Two covers close the side openings of an aluminium clamp body and guide the hook inside, one from each side. Each opening is a round recess 45 mm across and 5 mm deep, followed by an upright slot with round ends, 22 x 43 mm, through the last 9.8 mm of wall. Two M5 threads lie level with the recess's centre, 35 mm apart. From that centre, a fixed 8 mm guide pin crosses the body 12 mm up and reaches 5.8 mm into each wall. A roller, 11.92 mm across, travels between 15 and 3.1 mm below the centre; it and its pin reach 4.4 mm into the wall and must be held endwise. The hook pushes each end of the guide pin sideways with 550 N, and each roller the other way. 1,200 pieces a year.

Rollers and a loaded pin would wear the aluminium wall, so the cover brings its own steel through it. The disc is turned from 42CrMo4 bar. Its tongue is then milled to fill the slot with 0.06 mm of play and end flush with the inner wall. The tongue passes the side load to the body, so the two M5 screws needn't.

The roller's race is 12 mm wide and 4.6 mm deep, and its floor keeps the roller's pin in endwise. It is hardened and its flanks are ground. It runs 1 mm past the roller's top place. At the bottom it is open, because the roller comes within about 0.5 mm of the tongue's end.

The guide pin's hole is 6 mm deep, with 550 / (8 x 5.8) = 12 MPa on it. It leaves 4.1 mm of steel to the race and 5.5 mm to the tongue's end. More would be better, but the 45 mm recess has no room for it.

CAD program (FreeCAD, mm):

```python
"""Round cover. Its tongue reaches through the wall, holds the guide pin and leads the hook pin's roller.

The origin is the centre of the recess's floor; y points up, and z into the body.
Sizes whose names end in _Z are heights from the body's top face.
"""

import math
import FreeCAD as App
import Part
from FreeCAD import Vector

WIDTH = 50
HALF = WIDTH / 2
LEAD_IN = 0.3
CAVITY = 10.2  # half the width of the room inside the body
COVER_D, COVER_Z, COVER_SCREW_X = 45, -36, 17.5
COVER_T, TONGUE_W, TONGUE_L, COVER_PLAY, COVER_GAP = 5, 22, 43, 0.06, 0.1
OFFSET = 21.5
STROKE = 45
PIVOT_Z, CRANK_ARM, LINK_L, OVER_CENTRE = -86, 14, 49, 3
AXLE_D = 8
PRESS = 0.02
RACE_W = 12
GUIDE_Z = -24
SLOT_ANGLE = math.degrees(math.atan2(STROKE / 2, OFFSET))


def toggle(angle):
    """The knee's x and z and the hook pin's z, with the crank so far past dead centre."""
    x = CRANK_ARM * math.sin(math.radians(angle))
    z = PIVOT_Z - CRANK_ARM * math.cos(math.radians(angle))
    return x, z, z + math.sqrt(LINK_L**2 - x**2)


HOOK_PIN_Z = toggle(OVER_CENTRE)[2]
LIFT = toggle(OVER_CENTRE - 2 * SLOT_ANGLE)[2] - HOOK_PIN_Z
CLEARANCE = {3: 3.2, 5: 5.5, 6: 6.6}
POINT = 140


def drilled(at, d, depth):
    return hole_shape(at, [(d / 2, 0), (d / 2, depth)])


def reamed(at, d, depth):
    r, core = d / 2, round(d - 0.2, 1) / 2
    return hole_shape(at, [(r + LEAD_IN, 0), (r, LEAD_IN), (r, depth), (core, depth), (core, depth + 1)])


def hole_shape(at, wall):
    """A hole down from a point, its wall given as radii and depths."""
    core, bottom = wall[-1]
    point = core / math.tan(math.radians(POINT / 2))
    profile = [(0, 0), *wall, (0, bottom + point), (0, 0)]
    face = Part.Face(Part.makePolygon([Vector(r, 0, -depth) for r, depth in profile]))
    return face.revolve(Vector(0, 0, 0), Vector(0, 0, 1), 360).translated(at)


def obround(low, high, width, z, height):
    """An upright slot between two centres on the y axis, extruded up from z."""
    r = width / 2
    outline = [
        Part.LineSegment(Vector(r, low, z), Vector(r, high, z)),
        Part.Arc(Vector(r, high, z), Vector(0, high + r, z), Vector(-r, high, z)),
        Part.LineSegment(Vector(-r, high, z), Vector(-r, low, z)),
        Part.Arc(Vector(-r, low, z), Vector(0, low - r, z), Vector(r, low, z)),
    ]
    face = Part.Face(Part.Wire([curve.toShape() for curve in outline]))
    return face.extrude(Vector(0, 0, height))


TONGUE_H = HALF - COVER_T - CAVITY
RACE_DEEP, GUIDE_DEEP = 4.6, 6  # the races' floors hold the hook pin and its rollers endwise
OPEN_OVERRUN = 1  # the open hook rises 0.3 more as the drive's rubber end stop gives
RACE_TOP = HOOK_PIN_Z + LIFT + OPEN_OVERRUN - COVER_Z


def cover_holes():
    return [reamed(Vector(0, GUIDE_Z - COVER_Z, TONGUE_H), AXLE_D + PRESS, GUIDE_DEEP),
            *(drilled(Vector(x, 0, 0), CLEARANCE[5], COVER_T + 0.3) for x in (-COVER_SCREW_X, COVER_SCREW_X))]


cover = Part.makeCylinder(COVER_D / 2 - COVER_GAP, COVER_T, Vector(0, 0, -COVER_T))
reach = (TONGUE_L - TONGUE_W) / 2
tongue = obround(-reach, reach, TONGUE_W - COVER_PLAY, 0, TONGUE_H)
cover = cover.fuse(tongue).removeSplitter()
cover = cover.cut(obround(-COVER_D / 2, RACE_TOP, RACE_W, TONGUE_H - RACE_DEEP, RACE_DEEP))
top_edges = [e for e in cover.Edges if e.CenterOfMass.z > TONGUE_H - 0.01]
cover = cover.makeChamfer(LEAD_IN, top_edges)
cover = cover.cut(cover_holes())

result = cover
Part.show(result)
```
